- Holds the outer ring of a servo motor's front ball bearing in its aluminium seat.
- Datum: the shaft axis and the bearing's nominal rear face, z = 0, with +z toward the windings.
- Outer ring: 42 mm outside. Inner ring and shaft collar turn, and reach 27 mm diameter.
- The seat's hub ends at z = -0.15 mm. It has three M3 threads on a 54 mm circle, 120° apart.
- The bearing may be up to 0.12 mm narrower than nominal and must still be clamped.
- Thrust toward +z: up to 200 N.
- Potted windings begin at z = 3.6 mm. The surrounding bore is 79 mm.
- Dry inside, up to 100 °C. 12,000 a year.

The plate has to press on the outer ring alone and stay within 3.6 mm, screw heads included. A flat ring does that: 36 mm bore, 65 mm outside, 3 mm thick. The bore overlaps the outer ring by 3 mm a side and stays 4.5 mm clear of the turning inner ring.

Ordinary heads would run into the windings, so the three M3 screws are countersunk. A 6.8 mm countersink is 1.7 mm deep and leaves 1.3 mm of straight hole under it. The outside leaves 2.1 mm of metal beyond each countersink.

With the narrowest bearing, 0.03 mm of gap to the hub remains, so the screws still clamp the ring. The thrust is only 67 N a screw, which plain DC01 carries easily. At 12,000 a year the ring is blanked in one stroke, then drilled and countersunk in a jig. Zinc plating protects it until the motor is closed.

CAD program (CadQuery, mm):

```python
"""Bearing retainer."""

import cadquery as cq

RETAINER_D, RETAINER_BORE, RETAINER_T, RETAINER_PCD, RETAINER_SINK_D = 65, 36, 3, 54, 6.8

retainer = (
    cq.Workplane("XY")
    .circle(RETAINER_D / 2)
    .circle(RETAINER_BORE / 2)
    .extrude(RETAINER_T)
    .faces(">Z")
    .workplane(origin=(0, 0, RETAINER_T))
    .polarArray(RETAINER_PCD / 2, 90, 360, 3)
    .cskHole(3.4, RETAINER_SINK_D, 90)
)

result = retainer
```
